Background: the sloping band under the front edge of a welding desk's table, with a drawer in it.

Datum: middle of the width, at the lower edge of the outer face.

- The band leans back 16° from upright and rises 116 mm, to just under the table.
- Behind its lower edge lies a level sheet, 2 mm thick, whose front edge is straight for 990 mm. At each end that edge runs back 10 mm over 28 mm of width, and the table's front edge 10 mm over 30 mm. The band follows them.
- It meets the inner faces of the side sheets at 523 mm each side of the middle.
- The drawer's front is 630 × 62 × 2 mm, flush with the band, centred 62 mm up the slope. It moves out horizontally and must not rub.
- It takes knocks from knees and chairs, but carries no load in normal use.
- Visible and painted; 120 needed yearly.

One sheet can make the front and both bevelled corners, which saves two visible weld seams. It is 2 mm DC01, laser-cut and bent twice.

The flat is 990 mm wide and 120.7 mm up the slope, which is 116 / cos 16°. A wing at each end folds back 18.4°, the angle of the table's 10 mm in 30. At the side sheets it lies 9.5 mm back, which leaves a harmless gap of about 0.4 mm to the level sheet behind it. Because the band leans, a square-cut wing would end out of level, so its ends are cut on a skew of 2.9 mm.

The drawer's opening is 633 × 65 mm, a gap of 1.5 mm all round. The drawer slides level through a leaning sheet, which costs some of that gap: 1.44 − 0.55 leaves 0.9 mm clear below, while the gap above only widens. Strips of 29.5 mm under the opening and 26 mm over it tie the two ends together.

The model, in CadQuery:

```python
"""Fascia, lying on its outer face: y runs up the slope and z into the cabinet."""

import math
import cadquery as cq

WIDTH = 1050
TABLE_Z = 780
TABLE_T = 15
SHEET = 2
HALF = WIDTH / 2
SHELL_TOP = TABLE_Z - TABLE_T - 1
SLOPE = 16
RAKE = math.tan(math.radians(SLOPE))
FASCIA_Z = 648
BEVEL_W, BEVEL_D = 30, 10
DRAWER_W, DRAWER_H, DRAWER_UP = 630, 62, 62


def flange(a, b, angle, length, t, trim=(0, 0)):
    """Folds a flange up from the edge a to b of a sheet that lies on XY, left of that edge; trim shortens its tip at a and at b."""
    a, b = cq.Vector(*a), cq.Vector(*b)
    edge = cq.Plane(origin=a, xDir=b - a, normal=(0, 0, 1))
    width = (b - a).Length
    bend = (
        cq.Workplane("XZ")
        .rect(width, t, centered=False)
        .revolve(angle, (0, 2 * t), (-1, 2 * t))
    )
    leg = (
        cq.Workplane("XY")
        .polyline([(0, 0), (trim[0], -length), (width - trim[1], -length), (width, 0)])
        .close()
        .extrude(t)
        .rotate((0, 0, 2 * t), (-1, 0, 2 * t), angle)
    )
    return cq.Workplane(obj=bend.union(leg).val().moved(edge.location))


high, flat = (SHELL_TOP - FASCIA_Z) / math.cos(math.radians(SLOPE)), HALF - BEVEL_W
angle = math.degrees(math.atan2(BEVEL_D, BEVEL_W))
wing, skew = (BEVEL_W - SHEET) / math.cos(math.radians(angle)) - 2 * SHEET * BEVEL_D / BEVEL_W, BEVEL_D * RAKE

drawer = (
    cq.Workplane("XY")
    .center(0, DRAWER_UP)
    .rect(DRAWER_W + 3, DRAWER_H + 3)
    .extrude(SHEET)
    .edges("|Z")
    .fillet(2)
)

result = (
    cq.Workplane("XY")
    .box(2 * flat, high, SHEET, centered=(True, False, False))
    .union(flange((flat, 0), (flat, high), angle, wing, SHEET, (skew, -skew)))
    .union(flange((-flat, high), (-flat, 0), angle, wing, SHEET, (-skew, skew)))
    .cut(drawer)
)
```
